A robot's head nods on a servo that stands well in front of the back plate. Please design the support between the two.

Measure from the middle of the back plate's top edge, which is 10 mm thick and has two M5 threads at ±16 mm. The servo's axis is 129 mm in front of it. The servo's underside is 18.25 mm above that edge, with M2.5 threads at ±12 mm, 119 and 139 mm in front, 6 mm deep. Two leads come up from the chest 102 mm in front, within ±10 mm. A cover collar is screwed on from below, with ST2.9 screws at ±34 mm, 101 in front.

The head and neck weigh about 1 kg and hang some 150 mm in front of the plate; the servo stalls at 6 N m. It's for indoor use, and we need 100 a year.

At 100 a year, one milled piece of 6061 is simpler than a bent plate with a separate riser. It is an 8 mm plate with a boss at the front that lifts the servo to its height.

The servo's screws come from below, in deep counterbores that leave 6 mm under it, so an M2.5 × 10 reaches 4 mm into the servo. A window 28 mm wide lets the leads up and lightens the plate. Beside it stand two strips of 11 by 8 mm. If the head is blocked at its face, 100 mm ahead of the servo's axis, the stalled servo presses there with 6 / 0.1 = 60 N, 229 mm in front of the back plate. With the weight that gives 60 × 0.229 + 1.5 = 15.2 N m, which is at most 65 MPa in the strips, far below the yield of 6061.

The plate tips about the front of the 10 mm edge, only 5 mm ahead of the M5 screws, so each carries 15.2 / 0.005 / 2 = 1520 N, which an M5 bears easily. Their heads sink 4 mm. Two ears reach out to ±41 mm for the collar's screws.

CAD program (build123d, mm):

```python
"""Neck mount. Up is +z and the front is -y; the middle of the back plate's top edge is at (0, 79, 1482)."""

import math
from functools import cache
from build123d import *

SHOULDER_Z = 1443
NECK_Y, NECK_Z = -50, SHOULDER_Z + 102
CLEARANCE = {2: 2.4, 2.5: 2.9, 3: 3.4, 4: 4.5, 5: 5.5, 6: 6.6, 8: 9}
COUNTERBORE = {2: 4.4, 2.5: 5.2, 3: 6.2, 4: 7.6, 5: 9.5, 6: 11, 8: 14}
ADD = Mode.ADD
CUT = Mode.SUBTRACT
X, Y, Z = Vector(1, 0, 0), Vector(0, 1, 0), Vector(0, 0, 1)
WAYS = {"X": X, "Y": Y, "Z": Z}


def across(axis, at):
    """The sketch plane square to an axis; its coordinates are the other two, in the order x, y, z."""
    return {"X": Plane.YZ.offset(at), "Y": Plane.XZ.offset(-at), "Z": Plane.XY.offset(at)}[axis]


def grid(us, vs):
    return [(u, v) for u in us for v in vs]


def pairs(*points):
    """Each point and its mirror image."""
    return [(side * u, v) for u, v in points for side in (1, -1)]


def symmetric(*half):
    return [*half, *((-p[0], *p[1:]) for p in reversed(half))]


def rectangle(u0, u1, v0, v1, r=0):
    return [(u0, v0, r), (u1, v0, r), (u1, v1, r), (u0, v1, r)]


def joined(corners):
    """The face inside corners given as (start, middle of the arc or None, end)."""
    edges = []
    for (a, middle, b), after in zip(corners, corners[1:] + corners[:1]):
        if (b - a).length > 1e-6:
            edges.append(Edge.make_three_point_arc(a, middle, b) if middle is not None else Edge.make_line(a, b))
        if (after[0] - b).length > 1e-6:
            edges.append(Edge.make_line(b, after[0]))
    return Face(Wire(edges))


def outline(points):
    """A face through corners (u, v) or (u, v, radius)."""
    corners = []
    for before, here, after in zip(points[-1:] + points[:-1], points, points[1:] + points[:1]):
        p, r = Vector(*here[:2]), here[2] if len(here) > 2 else 0
        a, b = (Vector(*before[:2]) - p).normalized(), (Vector(*after[:2]) - p).normalized()
        half = math.radians(a.get_angle(b)) / 2
        run = r / math.tan(half) if r > 0 else -r
        corners.append((p + a * run, p + (a + b).normalized() * (r / math.sin(half) - r) if r > 0 else None, p + b * run))
    return joined(corners)


def prism(axis, start, end, shape, mode=ADD):
    """Sketches a shape square to an axis and extrudes it from start to end."""
    with BuildSketch(across(axis, start)) as sketch:
        add(outline(shape) if isinstance(shape, list) else shape)
    extrude(sketch.sketch, amount=end - start, dir=WAYS[axis], mode=mode)


def rods(axis, start, end, d, centres=((0, 0),), mode=ADD):
    with BuildSketch(across(axis, start)) as sketch:
        with Locations(*centres):
            Circle(d / 2)
    extrude(sketch.sketch, amount=end - start, dir=WAYS[axis], mode=mode)


def spots(face, at, points):
    """Places for holes and screws on a face that looks along "+X", "-Z" and so on; each has its z out of the face."""
    out = WAYS[face[1]] * (1 if face[0] == "+" else -1)
    return [Plane(across(face[1], at).from_local_coords(p[:2]), z_dir=out).location for p in points]


def hole(places, profile):
    tool = Solid.revolve(Plane.XZ * outline([(0, profile[0][1]), *profile, (0, profile[-1][1])]), 360, Axis.Z)
    add([p * tool for p in places], mode=CUT)


def counterbore(places, m, seat, depth, d=None):
    d = d or COUNTERBORE[m]
    hole(places, [(d / 2, 0), (d / 2, -seat), (CLEARANCE[m] / 2, -seat), (CLEARANCE[m] / 2, -depth)])


PITCH_SERVO = (33.5, 58.5, 44, 13.75)
PITCH_FEET = grid((-12, 12), (NECK_Y - 10, NECK_Y + 10))
PITCH_BASE = NECK_Z + PITCH_SERVO[3] - PITCH_SERVO[1]
BACK_Y = 74
BACK_T = 10
BACK_TOP = 1482
NECK_MOUNT_T, NECK_BOLTS, COLLAR_SCREWS = 8, pairs((16, BACK_Y + BACK_T / 2)), pairs((34, -22))


@cache
def make_neck_mount():
    top = BACK_TOP + NECK_MOUNT_T
    with BuildPart() as mount:
        prism("Z", BACK_TOP, top, symmetric((22, NECK_Y - 17, 4), (41, -30, 8), (41, -14, 8), (25, 10, 20), (25, BACK_Y + BACK_T, 3)))
        prism("Z", top, PITCH_BASE, rectangle(-20, 20, NECK_Y - 15, NECK_Y + 15, 3))
        prism("Z", BACK_TOP, top, rectangle(-14, 14, -28, 40, 7), CUT)
        counterbore(spots("-Z", BACK_TOP, PITCH_FEET), 2.5, PITCH_BASE - BACK_TOP - 6, PITCH_BASE - BACK_TOP)
        counterbore(spots("+Z", top, NECK_BOLTS), 5, 4, NECK_MOUNT_T, d=8.8)
        rods("Z", BACK_TOP, top, CLEARANCE[3], COLLAR_SCREWS, CUT)
    return mount.part


result = make_neck_mount()
```
